Hands get wet and sticky with sap, and the user may squeeze these garden snips thousands of times a day. Please design the soft cover for the back and tail of each handle.

Datum: pivot centre in the handle's mid-plane; x to the tail, y toward the palm. The polypropylene handle offers a tongue 5.6 mm thick from x = 21 to 61, then 3 mm thick to x = 108. The tongue's back edge falls from y = 18 at x = 21 to 14 at x = 35, rises to 15.7 at x = 70 and drops to 9.2 at the end. It has a 2 mm through hole at (104.5, 7.8), a groove 1.8 mm wide along one side of its back from x = 26.5 to 91, and slots at x = 42, 66 and 87. The blade's steel tang, 1.8 mm thick, lies in the handle against the mid-plane, on the side away from the groove. It stands bare in the slots, with its back edge at y = 13, 13 and 11.

The hand presses with up to 100 N round x = 75. Stay within 12 mm thickness, y = 22 and x = 123. The cover must not creep off or turn. It is wiped with alcohol. Two per tool make 400,000 a year.

The cover has to be soft, grip when wet and never come loose. I choose a thermoplastic elastomer of about 60 Shore A, in a grade that bonds to polypropylene, and mould it straight onto the handle as a second shot. A pushed-on sleeve could creep under the hand.

The bond is not left on its own. The melt fills the 2 mm hole, the groove and the three slots, so the grip is also held by shape.

Outside, it is 11 mm thick with rounded flanks and ends at x = 111. Over the middle of the tongue's back the wall is mostly 1.5 mm or more. In the ripples' valleys it falls to about 1.1 mm there, and to about 0.6 mm over the tongue's edges. The flat sides are thicker: 2.7 mm in front and 4 mm at the tail.

Ripples on the front of the back give the hand hold. Five notches near the tail, 0.5 mm deep, do the same; they run across the back, the way a mould parted at the mid-plane opens, so they need no side cores.

The model, in CadQuery:

```python
"""Grip."""

import cadquery as cq
from math import cos, dist, radians, sin, sqrt, tan

DRAFT = 1
HALF = 5.5  # half the thickness of a handle
HUB_R, HUB_ANGLE = 5.1, 36.5  # the cheek is a fan with a round point
HEEL_R, SWING_R = 12.8, 15.6
BLADE_T = 1.8
TANG = [(21, 17.5, 3), (32, 13, 5), (72, 13, 20), (92, 10.4, 1.3), (92, 7.4, 1.3), (68, 8.3, 20), (54, 6.5, 20),
        (34, 6.5, 20), (15.8, 9.4, 2.5)]  # x, y, radius
SEAT_Y, INNER_Y, SHOULDER, TAIL = 0.8, 4.2, (21.2, 20), (111, 7.7)
SEAM = [(21, 21), (22.2, 17.7), (25, 14.4), (30, 12), (36, 11.4), (42, 11.8), (50, 13.2), (60, 14.4),
        (68, 14.7), (80, 13.8), (92, 11.4), (100, 7.8), (104, 4.7), (106, 2.5)]  # where the grip begins
TONGUES = {2.8: [(21, 11), (21, 18), (35, 14), (61, 14.4), (61, 11)],  # half thickness: outline under the grip
           1.5: [(55, 12), (55, 14.8), (70, 15.7), (90, 14.2), (108, 9.2), (108, 6.4), (101, 4.8), (88, 12)]}
KEY_D, KEY_AT = 2, (104.5, 7.8)  # the grip locks through the tongue
GROOVE_X, GROOVE_Y, GROOVE_Z, GROOVE_W = (26.5, 91), 9.6, -2.3, 1.8  # cores the wall beside the tang and keys the grip
FORKS, FORK_L, FORK_WALL = [(42, 11), (66, 11.5), (87, 9.8)], 1.5, 1.2  # x, y of the forks that hold the tang in the mould
NOTCH_R, NOTCH_DEPTH = 0.7, 0.5
NOTCHES = [(80.3, 16.9, 10.5), (87.2, 16.2, 10), (92.8, 15.3, 8), (97.8, 14.2, 7.2), (103.8, 12.5, 9)]  # x, y, radius across the back


def polar(r, angle):
    return r * cos(radians(angle)), r * sin(radians(angle))


def turned(point, angle):
    (x, y), c, s = point, cos(radians(angle)), sin(radians(angle))
    return x * c - y * s, x * s + y * c


def flip(point):
    return point[0], -point[1]


def fan(offset, run):
    """A point of the cheek's outer edge, run mm on from the hub and moved out by offset."""
    return turned((run, HUB_R + offset), HUB_ANGLE)


def heel(r, offset=0):
    """Where the circle r about the pivot meets the cheek's inner edge."""
    return flip(fan(offset, sqrt(r**2 - (HUB_R + offset) ** 2)))


BACK, EDGE, BAND, SEAT = (0.3, 0.8), (0.15, 2), (1.3, 3), (1, 6)
EDGE_W = 0.9
OUTLINE = [
    # rippled back, tail and finger hook
    [(SHOULDER, (20.5, 17.8), BACK), ((24.5, 18.5), (23.5, 16), BACK), ((27.3, 17.8), (26.3, 14.8), BACK),
     ((29.7, 16.7), (29, 13.8), BACK), ((32, 16.6), (31.5, 13.2), BACK), ((34.7, 15.7), (34.5, 12.7), BACK),
     ((37, 15.9), (37, 12.4), BACK), ((39.7, 15.3), (39.7, 12.2), BACK), ((42, 15.9), (42, 12.1), BACK),
     ((44.4, 15.4), (44.4, 12), BACK), ((47, 16.1), (47, 12), BACK), ((49, 16), (49, 12.1), BACK),
     ((51.5, 16.3), (51.5, 12.2), BACK), ((55, 16.7), (55, 12.3), BACK), ((70, 17.2), (70, 12.7), BACK),
     ((85, 16.5), (85, 12), BACK), ((98, 14.2), (97, 10.3), BACK), ((106, 11.6), (104, 8.8), BACK),
     ((109.7, 9.6), (106.2, 8), BACK), (TAIL, (106.6, 7.6), BACK), ((109.7, 5.7), (106.2, 7.2), BACK),
     ((105.5, 4), (103.5, 6.4), (0.6, 1.2)), ((100, 2.4), (99.7, 5.9), BAND), ((95.5, 1.9), (96.5, 7), BAND),
     ((92.5, 2.8), (93.5, 8.3), BAND), ((90, 3.9), (90.5, 9.1), BAND), ((87.5, INNER_Y), (87.5, 9.4), BAND)],
    # inner edge, and the step up to the spring seat
    [((85, INNER_Y), (85, 9.4), BAND)],
    [((32, INNER_Y), (32, 9.4), BAND), ((30, 4.1), (29.5, 9.3), BAND), ((28.3, 3.3), (27.3, 9.1), (1.2, 4)),
     ((27.4, 1.9), (25.3, 8.8), (1.1, 5))],
    [((26.9, SEAT_Y), (24, 8.5), SEAT), ((23, SEAT_Y), (20.3, 7), SEAT), ((19.5, SEAT_Y), (17.3, 4.4), (0.5, 4.5))],
    [((16, SEAT_Y), (15.3, SEAT_Y + EDGE_W), EDGE)],
    # cheek: heel, inner edge, hub, outer edge
    [((HEEL_R, SEAT_Y), (HEEL_R - EDGE_W, SEAT_Y + EDGE_W), EDGE), (polar(HEEL_R, -30), polar(HEEL_R - EDGE_W, -30), EDGE)],
    [(heel(HEEL_R), heel(HEEL_R - EDGE_W, -EDGE_W), EDGE)],
    [(flip(fan(0, 0)), flip(fan(-EDGE_W, 0)), EDGE), ((-HUB_R, 0), (EDGE_W - HUB_R, 0), EDGE)],
    [(fan(0, 0), fan(-EDGE_W, 0), EDGE)],
    # shoulder
    [(fan(0, 18), fan(-1.5, 18), (0.2, 1.4)), (fan(0, 22), fan(-1.8, 22), (0.25, 1.1)), ((18.8, 19.6), (19, 17.5), BACK)],
]


def rounded(corners):
    """A face from corners (x, y, radius)."""
    face = cq.Face.makeFromWires(cq.Wire.makePolygon([cq.Vector(x, y, 0) for x, y, _ in corners], close=True))
    for x, y, r in corners:
        corner = min(face.Vertices(), key=lambda v: dist(v.toTuple(), (x, y, 0)))
        face = face.fillet2D(r, [corner])
    return face


def level(t):
    """The handle's outline at t, from 0 (rim) to 1 (crest)."""
    def point(rim, crest, conic):
        rim, crest, (drop, tight) = cq.Vector(*rim), cq.Vector(*crest), conic
        corner = rim + (crest - rim).normalized() * (HALF * tan(radians(2 * DRAFT))) + cq.Vector(0, 0, HALF - drop)
        a, b, c = (1 - t) ** 2, 2 * tight * t * (1 - t), t**2
        return (rim * a + corner * b + (crest + cq.Vector(0, 0, HALF)) * c) * (1 / (a + b + c))

    edges = []
    for stretch, following in zip(OUTLINE, OUTLINE[1:] + OUTLINE[:1]):
        rows = stretch + following[:1]
        points = [point(*row) for row in rows]
        if len(rows) > 3:
            run = [0.0]
            for a, b in zip(rows, rows[1:]):
                run.append(run[-1] + dist(a[0], b[0]))
            edges.append(cq.Edge.makeSpline(points, parameters=run))
        else:
            edges.append(cq.Edge.makeLine(*points) if len(rows) == 2 else cq.Edge.makeThreePointArc(*points))
    return cq.Wire.assembleEdges(edges)


def envelope():
    """Handle and grip as one smooth body, with the notches in its tail."""
    half = cq.Solid.makeLoft([level(sin(radians(angle)) ** 2) for angle in range(0, 91, 6)])
    body = cq.Workplane(obj=half).mirror("XY", union=True)
    for x, y, r in NOTCHES:
        centre = cq.Vector(x, y + NOTCH_R - NOTCH_DEPTH - r, 0)
        body = body.cut(cq.Workplane(obj=cq.Solid.makeTorus(r, NOTCH_R, centre, cq.Vector(1, 0, 0))))
    return body


def hard_side():
    """The room that the hard plastic may take: all inside the seam, and the tongues under the grip."""
    lean = tan(radians(2 * DRAFT))
    outline = (
        cq.Workplane("XY")
        .spline(SEAM)
        .lineTo(SEAM[-1][0], -SWING_R)
        .lineTo(-SWING_R, -SWING_R)
        .lineTo(-SWING_R, SEAM[0][1])
        .close()
    )
    room = cq.Workplane(obj=cq.Solid.extrudeLinear(outline.val(), [], cq.Vector(-lean, -lean, 1) * (HALF + 1)))
    for half, corners in TONGUES.items():
        tongue = cq.Workplane(obj=rounded([(*p, 1) for p in corners])).extrude(half, taper=-DRAFT)
        room = room.union(tongue.translate((0, 0, -half)))
    key = cq.Workplane("XY", origin=(*KEY_AT, -HALF)).circle(KEY_D / 2).extrude(2 * HALF)
    return room.cut(key).mirror("XY", union=True)


def groove():
    """What the mould's outer side core forms in a handle, and the grip fills."""
    core = (
        cq.Workplane("ZX", origin=(sum(GROOVE_X) / 2, GROOVE_Y, GROOVE_Z))
        .slot2D(GROOVE_X[1] - GROOVE_X[0], GROOVE_W, 90)
        .extrude(SHOULDER[1] - GROOVE_Y, taper=-DRAFT)
    )
    top = BLADE_T + FORK_WALL
    section = cq.Sketch().rect(top - GROOVE_Z, FORK_L).vertices().fillet(0.5)
    for x, y in FORKS:
        fork = (
            cq.Workplane("ZX", origin=(x, y, (top + GROOVE_Z) / 2))
            .placeSketch(section)
            .extrude(SHOULDER[1] - y, taper=-DRAFT)
        )
        core = core.union(fork)
    return core


def make_grip():
    tang = cq.Workplane(obj=rounded(TANG)).extrude(BLADE_T)
    return envelope().cut(hard_side().cut(groove())).cut(tang)


result = make_grip()
```
